An oil buffer ends the opening stroke of our circuit breaker, and it needs a shelf to stand on. Take the buffer's upright axis and the shelf's top face as datum.

The buffer has an M45 thread that passes down through the shelf. A collar 60 mm across stands on top, and a ring nut 57 mm across tightens from below. Two upright bearing plates, each 12 mm thick, carry the shelf. Their lower edges lie level with its top and start 31 mm behind the axis. One plate is 120 to 132 mm to the right, the other 89 to 101 mm to the left.

The front panel is 54 mm ahead of the axis, and a frame upright begins 118 mm behind it.

Each opening brings 219 J, stopped within 20 mm: a mean 11 kN downward, 10,000 times. Yearly need: 400.

The shelf is a bridge between two plates with a hammer blow near its middle, and the hole for the buffer sits just where it bends most. Thickness is what counts.

Taken as hinged at both plates, it bends with 11 kN × 120 × 89 / 209 mm, or 560 N m. Beside the hole 82.5 mm of width remains. At 16 mm thick that gives 159 MPa, before the twist from standing ahead of the plates. At 12 mm it would be 283 MPa, above the 235 MPa yield of S235.

The plate measures 128 × 233 mm. In width it ends flush with the outer faces of both bearing plates. It reaches 38 mm forward, enough for the collar, and 90 mm back, which puts 59 mm of it under each plate for the welds.

The 45.5 mm hole lets the thread pass freely, as collar and nut do the clamping. A laser cuts it all from flat plate.

The part in CadQuery (millimetres):

```python
"""Buffer shelf."""

import cadquery as cq

HANGER_Y, HANGER_T = (-395, -174, 174, 395), 12
SHELF_T = 16
BUFFER_Y = 300
BUFFER_D = 45

y0 = HANGER_Y[2] - HANGER_T / 2 - BUFFER_Y
y1 = HANGER_Y[3] + HANGER_T / 2 - BUFFER_Y

result = (
    cq.Workplane("XY", origin=(-38, y0, -SHELF_T))
    .box(90 + 38, y1 - y0, SHELF_T, centered=False)
    .edges("|Z")
    .fillet(5)
    .faces(">Z")
    .workplane(origin=(0, 0, 0))
    .hole(BUFFER_D + 0.5)
)
```
